Lower half of a small gearbox with motor, for a toy. Heights are from the plane of the gear pins, where the case splits; distances are ahead of the wheel axle.
- Pins, 1 x 12 mm, crosswise at 4.7 and 12.7. Their gears are 8.7 mm long and up to 13.2 mm across.
- Wheel axle: 2 mm, 6.5 below the plane. The case is lowered onto it. Its gear is 13.2 mm across and must keep its distance from the gear above. The toy holds the axle in height: two cheeks stop it 0.05 above its place, where the toy's weight keeps it, and a raised part of the floor stops it 0.15 below.
- Motor: 6 x 15 mm, lengthwise in the plane, 1.6 left of centre, its shaft toward the wheel axle and the face on that end at 20.9. It is laid in 3 mm further ahead and slid back into mesh; it must not spin. Two 0.7 mm leads leave forward.
- Toy's floor: 11 below, with four upright pegs, 2.5 x 4 mm, at 17 and 33, y = ±7.5.
- Upper half: the same pegs, pointing down at the same places. A rib of it, just ahead of the motor, keeps the motor from sliding out of mesh.
- Gear forces up to 3 N. 100,000 a year.

What sets a gear distance belongs in one piece as far as possible, so this half locates the pins, the motor and, lengthwise, the axle. Only the axle's height is left to the toy. Moulded ABS does that without separate bearings.

The pins lie in half-round seats with tapered mouths. The gear room is 8.9 mm wide, which gives 0.2 mm of end play. Two saddles, 1.6 mm thick, hold the motor, and small ribs in them crush by 0.04 mm to stop it turning. The saddles are straight, so the motor can slide its 3 mm into mesh. Two grooves at the front, slightly under the leads' size, pinch them.

The shell is open below and behind, where the axle's gear enters. Seats 2.2 mm wide with flared mouths drop over the axle and hold it lengthwise, within 0.1 mm either way, which moves the gear distance by 0.06 mm. They are open below and cannot stop the gears from pushing the axle down; the toy's weight, cheeks and floor keep its height. Its play there brings the gears 0.04 mm closer at the cheeks and takes them 0.12 mm apart on the floor. With the play lengthwise that is 0.18 mm apart at worst, as when the toy is lifted: the teeth then overlap by 0.5 mm instead of 0.7 and stay in mesh, but run roughly, since one pair lets go before the next takes over.

Four feet take a peg from each end. Two holes of 4.6 mm leave 1.8 mm between them in the 11 mm height. The walls are 1.2 mm, and the mould parts at the split.

CAD program (build123d, mm):

```python
"""Lower shell. Its split on z = 0; x runs backward, with the wheel axle at x = 105, and y to the right. AXLE_Z, FLOOR_Z and GEAR_Z are heights above the ground.
Each foot takes a peg of the toy's floor from below and one of the upper shell from above."""

import math
from build123d import *

WALL = 1.2
DRAFT = 1.5
SLOPE = math.tan(math.radians(DRAFT))
PEG_D = 2.5
LAND = 2.9
PEG_PLAY = 0.1
RIB_GRIP = 0.04
RIB_CREST = 0.05
SOCKET_D, SOCKET_DEPTH = 4.8, 4.6
WHEELBASE, WHEEL_D = 105, 18
AXLE_Z = WHEEL_D / 2
AXLE_SEAT = 2.2
LEAD_D, LEAD_PINCH = 0.7, 0.05
FLOOR_Z = 3.4
FLOOR_T = 1.1
MODULE = 0.4  # at 0.3 the pinions' walls would not fill
PINION_TEETH = 8
GEAR_TEETH = 32
CENTRES = MODULE * (PINION_TEETH + GEAR_TEETH) / 2 + 0.02
GEAR_Z = 15.5  # the gear train drops straight into mesh with the axle gear
COMPOUND_X = WHEELBASE - math.sqrt(CENTRES ** 2 - (GEAR_Z - AXLE_Z) ** 2)
CROWN_X = COMPOUND_X - CENTRES
GEAR_L = 8.7
END_PLAY = 0.2
THRUST_GAP = 0.02  # the tooth force holds the crown against the right wall, so its mesh is set from there and the end play lies on the left
PIN_D = 1
PIN_L = 12
MOTOR_D = 6
MOTOR_L = 15
PINION_WAY = 4.6
MOTOR_X, MOTOR_Y = CROWN_X - 8.2, -1.6  # its front face
MOTOR_SLIDE = 3  # the motor is laid in so far ahead of its place and slides into mesh; a rib of the lid keeps it there
CASE_FROM, CASE_TO = MOTOR_X - MOTOR_L - MOTOR_SLIDE - WALL - 0.2, 108.5
MOTOR_BAY = (6.1, 4.7)  # half width and half height
GEAR_BAY = ((GEAR_L + END_PLAY) / 2 + WALL, 8.2)
GEAR_BAY_Y, AXLE_GEAR_ROOM = THRUST_GAP - END_PLAY / 2, 7.2
SADDLES, SADDLE_T = (MOTOR_X - 11, MOTOR_X - 3), 1.6
CASE_PEGS = [(x, side * 7.5) for x in (72, 88) for side in (-1, 1)]
LEAD_Y = 1.2


def closed(edge, *corners):
    """The face inside an edge and straight lines through the corners."""
    way = [edge @ 1, *corners, edge @ 0]
    return Face(Wire([edge, *(Edge.make_line(a, b) for a, b in zip(way, way[1:]))]))


def polygon(points):
    return Face(Wire.make_polygon(points))


def across(side_view, y0=-40, y1=40):
    """A face drawn in x and z, carried from y0 to y1."""
    return Solid.extrude(Plane.XZ.offset(-y0) * side_view, (0, y1 - y0, 0))


def tapered(face, z0, z1, angle=DRAFT):
    """A face in plan carried from z0 to z1, narrowing by the angle."""
    return Solid.extrude_taper(Pos(0, 0, z0) * face, (0, 0, z1 - z0), angle)


def cone(at, d, z0, z1, angle=DRAFT):
    """A round boss, d across at z0, that narrows toward z1."""
    tip = d / 2 - abs(z1 - z0) * math.tan(math.radians(angle))
    plane = Plane((*at, z0), z_dir=(0, 0, z1 - z0))
    return Solid.make_cone(d / 2, tip, abs(z1 - z0), plane) if angle else Solid.make_cylinder(d / 2, abs(z1 - z0), plane)


def turned(profile):
    """A solid of revolution about z from (r, z) corners."""
    return Solid.revolve(Plane.XZ * polygon(profile), 360, Axis.Z)


def crush_rib(r, z0, z1, way=1):
    """A sharp rib on the +x side of a peg (way 1) or bore (-1), its crest at radius r. It has its full height from z0 to z1, and then runs out."""
    foot, apex, end = r - way * 0.3, r + way * RIB_CREST / 2, z1 + math.copysign(0.5, z1 - z0)
    ridge = Solid.extrude(Pos(0, 0, z0) * polygon([(apex, 0), (apex - way * 0.5, 0.5), (apex - way * 0.5, -0.5)]), (0, 0, end - z0))
    return ridge & turned([(foot, z0), (r, z0), (r, z1), (r - way * 0.15, end), (foot, end)])


def peg_hole(d=PEG_D, depth=SOCKET_DEPTH):
    """A hole for a peg, with a chamfered mouth at z = 0, a straight land and draft beyond it."""
    r = (d + PEG_PLAY) / 2
    return turned([(0, -1), (r + 0.25, -1), (r + 0.25, 0), (r, 0.3), (r, LAND), (r - (depth - LAND) * SLOPE, depth), (0, depth)])


def notch(x, z, width, way, y0=-40, y1=40):
    """A round-ended seat about (x, z), open upward (way 1) or downward (-1)."""
    r, far = width / 2, 25
    arc = Edge.make_three_point_arc((x - r, z), (x, z - way * r), (x + r, z))
    return across(closed(arc, (x + r + far * SLOPE, z + way * far), (x - r - far * SLOPE, z + way * far)), y0, y1)


def bay(x0, x1, size, wall=0.0):
    """A box on z = 0 with draft, or the room inside it."""
    plan = Pos((x0 + x1) / 2, 0) * Face.make_rect(x1 - x0, 2 * (size[0] - wall))
    return tapered(plan if wall else plan.fillet_2d(1, plan.vertices()), 0, size[1] - wall, 0.6)


def case_skin():
    with BuildPart() as skin:
        add(bay(CASE_FROM, MOTOR_X + 1.4, MOTOR_BAY))
        add(Pos(0, GEAR_BAY_Y) * bay(MOTOR_X, CASE_TO, GEAR_BAY))
        for x in (CROWN_X, COMPOUND_X):
            boss = closed(Edge.make_three_point_arc((x - 1.6, 0), (x, 1.6), (x + 1.6, 0)))
            add(across(boss, -PIN_L / 2 - WALL - 0.2, PIN_L / 2 + WALL + 0.2))
    return skin.part


def case_half():
    """What the two shells share, the split on z = 0 and the shell above it: rooms, motor saddles and seats of the pins, each with its lead-in."""
    with BuildPart() as half:
        add(case_skin())
        ends = [CASE_FROM + WALL, *(x + side * SADDLE_T / 2 for x in SADDLES for side in (-1, 1)), MOTOR_X + 0.1]
        add([bay(x0, x1, MOTOR_BAY, WALL) for x0, x1 in zip(ends[::2], ends[1::2])], mode=Mode.SUBTRACT)
        add(Pos(0, GEAR_BAY_Y) * bay(MOTOR_X + WALL + 0.1, CASE_TO - WALL, GEAR_BAY, WALL), mode=Mode.SUBTRACT)
        saddle = MOTOR_D / 2 + 0.02
        with BuildSketch(Plane.YZ.offset(MOTOR_X - MOTOR_L)):
            with Locations((MOTOR_Y, 0)):
                Circle(saddle)
                Polygon((saddle + 0.25, 0), (saddle - 0.25, 0.9), (0.25 - saddle, 0.9), (-saddle - 0.25, 0), align=None)
        extrude(amount=MOTOR_L, mode=Mode.SUBTRACT)
        with BuildSketch(Plane.YZ.offset(MOTOR_X)):
            with Locations((MOTOR_Y, 0)):
                Circle(PINION_WAY / 2)
        extrude(amount=2, mode=Mode.SUBTRACT)
        with BuildSketch(Plane.YZ.offset(CASE_FROM - 1)):  # the shells pinch the leads on their way out
            with Locations((MOTOR_Y - LEAD_Y, 0), (MOTOR_Y + LEAD_Y, 0)):
                Circle((LEAD_D - LEAD_PINCH) / 2)
        extrude(amount=3, mode=Mode.SUBTRACT)
        with BuildSketch(Plane.XZ):
            with Locations((CROWN_X, 0), (COMPOUND_X, 0)):
                Circle(PIN_D / 2 + 0.01)
                Polygon((PIN_D / 2 + 0.3, 0), (0.4, 0.28), (-0.4, 0.28), (-PIN_D / 2 - 0.3, 0), align=None)
        extrude(amount=PIN_L / 2 + 0.3, both=True, mode=Mode.SUBTRACT)
    return half.part


def axle_seats():
    """They hold the axle lengthwise. They are open below, and the toy keeps the axle's height."""
    r, mouth = AXLE_SEAT / 2, -GEAR_BAY[1]
    lead = polygon([(WHEELBASE - r - 0.5, mouth), (WHEELBASE + r + 0.5, mouth), (WHEELBASE + r, mouth + 0.6), (WHEELBASE - r, mouth + 0.6)])
    return notch(WHEELBASE, AXLE_Z - GEAR_Z, AXLE_SEAT, -1) + across(lead)


def axle_gear_way():
    """The lower shell is open below and behind, where the axle gear enters."""
    return Pos(0, GEAR_BAY_Y) * bay(WHEELBASE - AXLE_GEAR_ROOM, CASE_TO + 1, (GEAR_BAY[0], 10), WALL).mirror(Plane.XY)


foot = FLOOR_Z + FLOOR_T - GEAR_Z
with BuildPart() as shell:
    add(case_half().mirror(Plane.XY))
    add([cone(at, SOCKET_D + 0.2, 0, foot, 1) for at in CASE_PEGS])
    with Locations([(*at, foot) for at in CASE_PEGS], [Pos(*at) * Rot(180, 0, 0) for at in CASE_PEGS]):
        add(peg_hole(), mode=Mode.SUBTRACT)
    add(axle_gear_way(), mode=Mode.SUBTRACT)
    add(axle_seats(), mode=Mode.SUBTRACT)
    with Locations([(x, MOTOR_Y) for x in SADDLES]):  # they keep the motor from turning
        with PolarLocations(0, 2, 90):
            add(crush_rib(MOTOR_D / 2 - RIB_GRIP, 0, -1, -1))

result = shell.part
```
